Tools bolt to our robot through this flange, and it passes their load to a force sensor behind it. Fifty a year.

The tool side is ISO 9409-1-50-4-M6: 63 mm outside, recess 31.5 mm, four M6 on a 50 mm circle at 45°, a 6 mm pin on that circle at 0°. Recess and pin hole must be at least 6 mm deep, and the recess must stay free for the tool's pilot.

Measured from the tool face, the sensor's front is at 12 mm. It has a 30 mm pilot, 1.5 mm high, and behind that a 44 mm body. It offers four M4 threads, 8 mm deep, on a 22 mm circle from 0°, and a 3 mm pin hole at 45° on the same circle.

The wrist's fixed rim, 63 mm across, begins at 10.5 mm and must not be touched; a soft seal inside it rests on your flange at 10 mm, between 56 and 61 mm diameter. The sensor's limits are 100 N and 15 N m.

The standard fixes the front, so my freedom lies in how the flange meets the sensor. I turn it from a 6061-T6 slug, then drill, ream and tap.

The rim is 10 mm thick, which leaves 0.5 mm to the fixed wrist and gives the seal its seat. In the middle a raised collar, 35 mm across, reaches 13 mm and takes 1 mm of the sensor's pilot in a 30 mm bore. It ends 0.5 mm short of the sensor's body.

Recess and pin hole are 6.2 mm deep, so the floor behind the recess is 5.8 mm. Four M4 × 8 screws go in from the recess, with heads sunk 4 mm, level with its floor, clear of any tool's pilot. That leaves 1.8 mm under each head. If one opposite pair takes the whole 15 N m, a screw sees 15 / 0.022 = 680 N, which is modest.

A pressed pin at 45° clocks flange to sensor. The M6 threads go right through, so a tool's screws may enter 10 mm at most. A longer one comes out right beside the sensor's 44 mm body, with no room between them, and can carry load past the sensor.

CAD program (build123d, mm):

```python
"""Tool flange."""

import math
from dataclasses import dataclass
from functools import cache
from build123d import *

WRIST_STEP = 85.35  # J4 to J6
WRIST_OUT = 92.1  # J5 to the flange face
GEAR_RATIO, GEAR_EFFICIENCY = 100, 0.75
PRESS = 0.02  # a dowel reamer is so much under its pin
LEAD = 0.5  # lead-in chamfer
EDGE = 0.3  # broken edge
CLEAR = {2: 2.4, 2.5: 2.9, 3: 3.4, 4: 4.5, 5: 5.5, 6: 6.6, 8: 9}
HEAD = {2: 3.8, 2.5: 4.5, 3: 5.5, 4: 7, 5: 8.5, 6: 10, 8: 13}  # ISO 4762
DRILL_POINT = 0.3  # height of a 118 degree point, times the drill
SEAM_GAP = 1  # between a housing and the sleeve that turns against it; the band takes up what the slide ring leaves
SLEEVE_WALL = 2.5
BAND_THICK = 1
SEAM_KEY = (3, 6)
CAP_LAP = 1.9
BOARD_POST = 12
BOARD_THICK = 1.6
SPACER_LENGTH = 3
STAR_THICK = 1.5
BRAKE_GAP = 2
END_TURNS, END_TURN_ROOM, STACK_LEDGE = 3, 1, 1  # a stator's windings stand so far out of its iron, with air all round; the iron stops on a ledge
WAVE_GAP = 0.5
CARRIER_LIP = 1
RACE_PILOT = 2
RACE_GAP = 0.3  # stays open between flange and hub, so that the screws close on the inner race at any width, and between clamp ring and housing
BUS_SOCKET = (8, 11, 4.6)
BUS_Z = 3.1
LINER_WALL, LINER_GRIP = 0.5, 0.2  # the soft tube is so much larger than the shaft's bore
BOARD_BUSH = (10.4, 0.6, 0.8)


@dataclass(frozen=True, eq=False)
class Module:
    """One size of joint. Everything from the roller bearing on is inside"""

    name: str
    d: float  # housing
    height: float  # output end to the branch's axis
    branch: float  # joint axis to the branch's mouth
    sleeve: float  # length of a seam's sleeve and band
    blend: float
    rim: tuple  # the cap's lower edge: height over the branch's axis, slope
    crown: tuple  # the cap's top, likewise
    bead: float  # height of the cap's rim bead
    seam_screw: tuple  # thread, length, count
    roller: tuple  # crossed-roller bearing: bore, outside, width
    seal: tuple  # lip seal: shaft, outside, width
    front_d: float  # bore for the clamp ring
    ring_d: float  # bore round the bearing ring
    ring_screw: tuple  # thread, length, count, circle
    gear: tuple  # size, outside of the circular spline, its width
    gear_pilot: tuple  # of the circular spline: diameter, length
    gear_screw: tuple
    cup: tuple  # flexspline: outside, length, boss, thickness of the boss
    cup_screw: tuple
    cup_pins: tuple  # coiled spring pins: count, length
    tube: tuple  # output shaft: outside, bore
    wall: float  # between gear and motor
    bearing: tuple  # motor bearings: number, bore, outside, width
    stator: tuple  # outside, bore, length
    deck: float  # the carrier's seat
    recess_d: float  # bore round the carrier
    carrier_screw: tuple  # thread, length
    post_r: tuple  # radii of the cap's posts and of the board's
    motor: tuple  # watts, rpm
    peak: float  # the controller's limit at the joint, N m
    amps: float  # what its bridge then takes from the 48 V rail
    brake_spring: tuple  # width and thickness of its strip, nested turns, free height, newtons as fitted
    grams: dict

    rated = property(lambda m: round(m.motor[0] / (m.motor[1] * math.pi / 30) * GEAR_RATIO * GEAR_EFFICIENCY, 1))  # the small joint's gear bears 11 N m on average
    r = property(lambda m: m.d / 2)
    sleeve_d = property(lambda m: m.d - 2 * BAND_THICK)
    spigot_d = property(lambda m: m.sleeve_d - 2 * SLEEVE_WALL)
    key_depth = property(lambda m: m.sleeve / 2 + SEAM_KEY[0] / 2 + 0.5)
    z_flange = property(lambda m: -SEAM_GAP - m.sleeve)
    z_race = property(lambda m: m.seal[2] + 0.5)
    z_race_end = property(lambda m: m.z_race + m.roller[2])
    z_hub = property(lambda m: m.z_race + RACE_PILOT + RACE_GAP)
    z_cup = property(lambda m: m.z_race_end + (2.5 if m.d > 80 else 2))
    z_nut = property(lambda m: m.z_cup + m.cup[3] + m.cup_screw[0] + 1)
    z_pins = property(lambda m: m.z_nut - m.cup_pins[1])
    z_heads = property(lambda m: m.z_nut - 0.2 - m.cup_screw[1])
    z_gear = property(lambda m: m.z_cup + m.cup[1])
    z_spline = property(lambda m: m.z_gear - m.gear[2])
    z_floor = property(lambda m: m.z_gear + m.gear_screw[0] + 0.3)  # over the circular spline's screws
    z_stator = property(lambda m: m.z_gear + m.wall)
    z_stack = property(lambda m: m.z_stator + END_TURNS)
    z_well = property(lambda m: m.z_stator - END_TURN_ROOM)
    well_d = property(lambda m: m.stator[0] - 2 * STACK_LEDGE)
    z_rotor = property(lambda m: m.z_stack + 0.5)
    rotor_length = property(lambda m: m.stator[2] - 2 * END_TURNS - 1)
    z_rear = property(lambda m: m.z_rotor + m.rotor_length + SPACER_LENGTH)
    z_rear_end = property(lambda m: m.z_rear + m.bearing[3])
    z_top = property(lambda m: m.z_rear_end + WAVE_GAP + CARRIER_LIP)
    z_star = property(lambda m: m.z_rear_end + SPACER_LENGTH)
    z_clip = property(lambda m: m.z_star + STAR_THICK + BRAKE_GAP)
    z_board = property(lambda m: m.z_top + BOARD_POST)
    z_wire = property(lambda m: m.z_board + BOARD_THICK + BUS_SOCKET[2] / 2)
    z_bus = property(lambda m: m.z_board + BOARD_THICK + BUS_Z)
    liner = property(lambda m: (m.tube[1] + LINER_GRIP, m.tube[1] + LINER_GRIP - 2 * LINER_WALL, m.z_hub + 0.5, m.z_board - BOARD_BUSH[2] - 0.5))  # outside, bore, ends
    z_rim = property(lambda m: m.height + m.rim[0] + CAP_LAP)
    shaft_d = property(lambda m: m.bearing[1])
    boss_d = property(lambda m: m.bearing[2] + 6)
    collar_d = property(lambda m: m.shaft_d + 2.5)
    clip = property(lambda m: {15: (14.3, 1), 17: (16.2, 1), 20: (19, 1.2)}[m.shaft_d])  # circlip DIN 471: groove, thickness
    star_r = property(lambda m: m.shaft_d / 2 + 7.5)
    solenoid_r = property(lambda m: m.star_r + 1)
    lane = property(lambda m: m.stator[0] / 2 + 5)  # where the wires rise from the branch
    lead_r = property(lambda m: m.stator[0] / 2 - 3.5)
    riser_r = property(lambda m: m.lead_r + 7)  # where the leads of motor and brake pass the board
    board_d = property(lambda m: m.recess_d - 3)


SMALL = Module("Small", d=63, height=43, branch=WRIST_STEP - 43 - SEAM_GAP, sleeve=7, blend=2.7, rim=(29, 15), crown=(48, 5), bead=5.5, seam_screw=(2.5, 6, 6),
               roller=(25, 41, 8), seal=(30, 37, 4), front_d=60, ring_d=58.5, ring_screw=(2.5, 16, 6, 54), gear=(14, 50, 6), gear_pilot=(38, 2), gear_screw=(3, 12, 6, 44),
               cup=(36, 23.5, 23, 2.5), cup_screw=(3, 25, 6, 17), cup_pins=(3, 12), tube=(9, 7), wall=7, bearing=(6802, 15, 24, 5), stator=(43, 27, 17),
               deck=58, recess_d=58, carrier_screw=(2.5, 16), post_r=(25, 19.5), motor=(85, 6000), peak=12, amps=2.4, brake_spring=(2.4, 0.15, 5, 3.5, 60),
               grams=dict(stator=75, rotor=24, spline=42, cup=18, wave=30, inner=17, outer=33, seal=3, spring=0.8))
FLANGE_CIRCLE, FLANGE_SCREW, FLANGE_RECESS, FLANGE_PIN = 50, 6, 31.5, 6  # ISO 9409-1-50-4-M6
FLANGE_DEPTH = 6.2  # of recess and pin hole, for which ISO 9409-1 asks 6 at least
FLANGE_THICK = 10
TOOL_LENGTH = WRIST_OUT - SMALL.height - SEAM_GAP  # sleeve's mouth to the flange face
SENSOR_THICK = 10
SENSOR_CIRCLES = (34, 22)
SENSOR_PILOT = (30, 1)
SENSOR_PIN = (3, 6)
SENSOR_SINK = 4  # the heads of the flange's screws lie level with the recess's floor


def polar(radius, angle):
    return radius * math.cos(math.radians(angle)), radius * math.sin(math.radians(angle))


def section(*corners):
    """Half section of a round piece, from its corners (diameter, z). A third number chamfers that corner, or rounds it if negative."""
    with BuildSketch(Plane.XZ) as half:
        Polygon(*[(d / 2, z) for d, z, *_ in corners], align=None)
        for d, z, size in (corner for corner in corners if len(corner) == 3):
            vertex = half.vertices().sort_by_distance((d / 2, z, 0))[0]
            if size > 0:
                chamfer(vertex, size)
            else:
                fillet(vertex, -size)
    return half.sketch


@cache
def cutter(*steps, point=False):
    """A hole down from z = 0, through its steps (diameter, depth)."""
    last, bottom = steps[-1]
    lead = [(steps[0][0], 0.5)] if steps[0][1] > 0 else []
    with BuildPart() as hole:
        revolve(section((0, 0.5), *lead, *[(d, -depth) for d, depth in steps], (0, -bottom - point * DRILL_POINT * last)), Axis.Z)
    return hole.part


def reamed(d, depth):
    """A blind seat for a pin, with the drill's run-on under it."""
    core = round(d - 0.2, 1)
    return cutter((d, depth + 0.5), (core, depth + 0.5), (core, depth + 1.5), point=True)


def counterbored(thread, seat, depth):
    bore = HEAD[thread] + (0.3 if thread < 3 else 0.5)
    return cutter((bore, seat), (CLEAR[thread], seat), (CLEAR[thread], depth))


def circle_of(count, diameter, z=0, down=False, start=None):
    """Places on a bolt circle, none of them on the x axis unless start says so; down turns them over."""
    first = 180 / count if start is None else start
    return [Rot(0, 0, first + k * 360 / count) * Pos(diameter / 2, 0, z) * Rot(180 * down, 0, 0) for k in range(count)]


SENSOR_Z = -TOOL_LENGTH + FLANGE_THICK + 2  # the sensor's lower face, under the tool body's mouth
SENSOR_PINS = (Pos(SENSOR_CIRCLES[0] / 2, 0, SENSOR_THICK), Pos(*polar(SENSOR_CIRCLES[1] / 2, 45)) * Rot(180, 0, 0))  # one clocks it to the body, one the flange to it


@cache
def make_tool_flange():
    """ISO 9409-1-50-4-M6; z = 0 is its face."""
    (pilot, depth), seat = SENSOR_PILOT, SENSOR_Z + TOOL_LENGTH
    with BuildPart() as flange:
        revolve(section((0, FLANGE_DEPTH), (FLANGE_RECESS, FLANGE_DEPTH), (FLANGE_RECESS, 0, LEAD), (SMALL.d, 0, 1), (SMALL.d, FLANGE_THICK, LEAD), (pilot + 5, FLANGE_THICK), (pilot + 5, seat + depth, EDGE),
                        (pilot, seat + depth, EDGE), (pilot, seat), (0, seat)), Axis.Z)
        with Locations(SENSOR_PINS[1]):
            Hole((SENSOR_PIN[0] - PRESS) / 2)
        with Locations(*circle_of(4, FLANGE_CIRCLE)):
            Hole(FLANGE_SCREW / 2)
        with Locations(Pos(FLANGE_CIRCLE / 2, 0, 0) * Rot(180, 0, 0)):
            add(reamed(FLANGE_PIN, FLANGE_DEPTH - 0.5), mode=Mode.SUBTRACT)
        with Locations(*circle_of(4, SENSOR_CIRCLES[1], FLANGE_DEPTH, down=True, start=0)):
            add(counterbored(4, SENSOR_SINK, FLANGE_THICK), mode=Mode.SUBTRACT)
    return flange.part


result = make_tool_flange()
```
